When a small racing quadcopter lands on its back, this post should meet the ground before the video antenna does.

- It stands upright in a seat in the camera housing: reamed 2.97 mm, 4 mm deep, mouth 23.5 mm above the floor.
- It must hold by itself in flight, yet come out with pliers when the camera is changed.
- The antenna's top is 42.8 mm above the floor. Its nearest wire passes 2.3 mm from the post's axis.
- The post must not disturb a 5.8 GHz signal.
- The craft may be 50 mm high at most.
- Side load at the tip: 4 N.
- 300 a year.

Metal or carbon this close to the antenna would disturb it, so the post is polycarbonate, which is tough and does not conduct. Rod is sold ground to 3.0 mm; it only has to be faced to length and chamfered.

In the 2.97 mm seat the rod has 0.03 mm of interference, enough to hold it and little enough for pliers. Its 1.5 mm radius leaves 0.8 mm to the nearest wire.

The length is 25.2 mm: 4 mm in the seat and 21.2 mm above it. The tip then stands at 44.7 mm, nearly 2 mm over the antenna and well under the height limit. With 4 N at the tip, the root sees 4 × 21.5 / 2.65 = 32 MPa, about half of what polycarbonate bears. Chamfers of 0.3 mm at both ends start it in the seat either way round.

The part in CadQuery (millimetres):

```python
"""Antenna guard. Z = 0 is its lower end, at the bottom of the seat, 19.5 mm above the floor."""

import cadquery as cq

LEAD_IN = 0.3
GUARD_D = 3
GUARD_H = 21.2
GUARD_SUNK = 4

result = (
    cq.Workplane("XY")
    .circle(GUARD_D / 2)
    .extrude(GUARD_SUNK + GUARD_H)
    .edges("%CIRCLE")
    .chamfer(LEAD_IN)
)
```
